A convex acrylic mirror, 50 mm across and about 3.5 g, has to be fixed in a moulded plastic frame. The frame offers a ring-shaped seat from 20.5 to 25 mm radius, which rises toward the middle by about 4 degrees. The mirror's hollow back has a 300 mm radius and runs nearly parallel to this seat. Whatever lies between them may lift the mirror by no more than 0.8 mm, or its crown will stand above the protecting rim. The joint must take up small errors of both faces, and hold when the mirror is handled, knocked or damp. It mustn't squeeze out where it can be seen. 50,000 mirrors are fitted each year.

Double-sided foam tape needs no curing and can't run on to the visible face. The foam also gives, so it evens out small errors between moulding and mirror.

The ring is 49 mm outside and 42 mm inside. It stays 0.5 mm inside the mirror's edge and 0.5 mm from the seat's inner edge, which allows for a slightly crooked placing. Its 3.5 mm web is wide enough to cut and handle, and gives about 500 mm² of adhesive for a 3.5 g mirror.

At 0.5 mm thick it leaves the crown about 0.35 mm below the rim. It is cut flat on a steel-rule die in one stroke, and takes up the seat's gentle slope when the mirror is pressed on. Its hold in damp is to be tested.

The part in FreeCAD (millimetres):

```python
"""Tape ring. As it lies on the sloping seat."""

import FreeCAD as App
import Part
from FreeCAD import Vector

HOUSING_WALL = 1.6
MIRROR_D = 50  # a stock size
MIRROR_CURVE = 300
TAPE_OD, TAPE_ID, TAPE_T = 49, 42, 0.5


def seat(r):
    """Height of the mirror's seat in the housing, which slopes as the mirror's back does."""
    return HOUSING_WALL + (MIRROR_D / 2 - r) * (TAPE_OD + TAPE_ID) / 4 / MIRROR_CURVE


inner, outer = TAPE_ID / 2, TAPE_OD / 2
profile = Part.makePolygon(
    [
        Vector(inner, 0, seat(inner)),
        Vector(outer, 0, seat(outer)),
        Vector(outer, 0, seat(outer) + TAPE_T),
        Vector(inner, 0, seat(inner) + TAPE_T),
        Vector(inner, 0, seat(inner)),
    ]
)
result = Part.Face(profile).revolve(Vector(0, 0, 0), Vector(0, 0, 1), 360)
Part.show(result)
```
